This is the fixed outer half of a planetary stage inside a track sprocket. It also carries one side of the turning wheel. 48 a year; mud outside, grease inside.

Distances from its gear-side face:
- Wheel bearing 120 mm bore, from 3 to 19 mm; then a seal sleeve for a 130 mm shaft, to 36 mm.
- In the face: a 37 mm bearing, 7 mm wide, and a hexagon shaft that ends 11.5 mm deep.
- Three 20 mm planet pins on 45 mm radius, 12.5 mm deep, 4.6 kN each.
- Three M10 screws midway between them, heads seated at 40 mm.
- Hub cap at 65.5 mm: six M10 on 54 mm radius, the first 30° from a planet pin, and a 14 × 3 O-ring in the middle.
- Grease nipple and relief valve, M8 × 1, reached under the cap.

Nearly every surface is round and on one axis, and the two bearings and the seal must run true to each other. So it is a solid stub turned from C45: 120 mm for the wheel bearing, a shoulder at 19.1 mm that leaves the bearing 0.1 mm of float, then 130 mm for the seal and on to the cap.

The pin seats are 13.5 mm deep and 0.1 mm over size, since the pins are pressed into the other half and must find their way in here. At 4.6 kN each sees about 18 MPa, so the steel needs no hardening.

The M10 heads go down 25.5 mm deep counterbores to reach their seat. Nipple and valve stand in 15 mm wells, 14 mm deep, so that they lie below the cap. A 12 mm hole runs through the middle, with the O-ring's seat at its outer end. Pin seats are made from one side, threads and counterbores from the other.

CAD program (CadQuery, mm):

```python
"""Outer carrier."""

from math import cos, radians, sin, tan
import cadquery as cq

PITCH = {3: 0.5, 4: 0.7, 5: 0.8, 6: 1.0, 8: 1.25, 10: 1.5, 12: 1.75, 16: 2.0, 20: 2.5}
CLEARANCE = {3: 3.4, 4: 4.5, 5: 5.5, 6: 6.6, 8: 9, 10: 11, 12: 13.5, 16: 17.5, 20: 22}
COUNTERBORE = {5: 10, 6: 11, 8: 15, 10: 18, 12: 20, 16: 26}
FACE_SEAL = (20, 2.3)  # diameter and depth of the seat of an O-ring 14 x 3
EASE = 0.01
ARM_T = 12
ARM_GAP = 132
MODULE = 2
SUN_TEETH = 18
PLANET_TEETH = 27
PLANET_R, GEAR_GAP = MODULE * (SUN_TEETH + PLANET_TEETH) / 2, 25


def polar(r, angle):
    return (r * cos(radians(angle)), r * sin(radians(angle)))


def circle_of(r, count, start=0):
    return [polar(r, start + 360 * k / count) for k in range(count)]


PLANET_PINS, TIE_BOLTS = circle_of(PLANET_R, 3), circle_of(PLANET_R, 3, 60)
GREASE_PORTS = [polar(26, angle) for angle in (60, 180)]
HUB_BOLTS = circle_of(54, 6, 30)


def tap_drill(size, depth):
    """Blind threads, drilled two pitches deeper."""
    r, floor = (size - PITCH[size]) / 2, depth + 2 * PITCH[size]
    return (
        cq.Workplane("XZ")
        .polyline([
            (0, 0), (size / 2, 0), (size / 2, -depth),
            (r, -depth), (r, -floor), (0, -floor - r / tan(radians(59))),
        ])
        .close()
        .revolve(360, (0, 0), (0, 1))
        .val()
    )


HALF_GAP = GEAR_GAP / 2
CARRIER_END = ARM_GAP / 2 - HALF_GAP
TOP = CARRIER_END + ARM_T
# sliding seats of a 6805 and a 61824 bearing, with end float
CARRIER_NOSE = [
    (16, 7.2), (18.5 + EASE, 7.2),
    (18.5 + EASE, 0.5), (19 + EASE, 0),
    (59 - EASE, 0), (60 - EASE, 1),
    (60 - EASE, 19.1), (64, 19.1), (65, 20.1),
]
OUTER_CARRIER = [
    *CARRIER_NOSE,
    (65, TOP - 1), (64, TOP),
    (FACE_SEAL[0] / 2, TOP), (FACE_SEAL[0] / 2, TOP - FACE_SEAL[1]),
    (6, TOP - FACE_SEAL[1]), (6, 12), (16, 12),
]
TIE_SEAT, NIPPLE_SEAT = 40, 14

hub_thread = tap_drill(10, 18)

result = (
    cq.Workplane("XZ")
    .polyline(OUTER_CARRIER)
    .close()
    .revolve(360, (0, 0), (0, 1))
    # planet pins
    .copyWorkplane(cq.Workplane("XY"))
    .pushPoints(PLANET_PINS)
    .circle(20.1 / 2)
    .cutBlind(13.5)
    # tie bolts
    .copyWorkplane(cq.Workplane("XY", origin=(0, 0, TOP)))
    .pushPoints(TIE_BOLTS)
    .cboreHole(CLEARANCE[10], COUNTERBORE[10], TOP - TIE_SEAT)
    # hub bolts
    .pushPoints(HUB_BOLTS)
    .cutEach(lambda loc: hub_thread.moved(loc), True)
    # M8 x 1, under the hub cap
    .pushPoints(GREASE_PORTS)
    .cboreHole(7, 8, NIPPLE_SEAT + 9)
    .pushPoints(GREASE_PORTS)
    .hole(15, NIPPLE_SEAT)
)
```
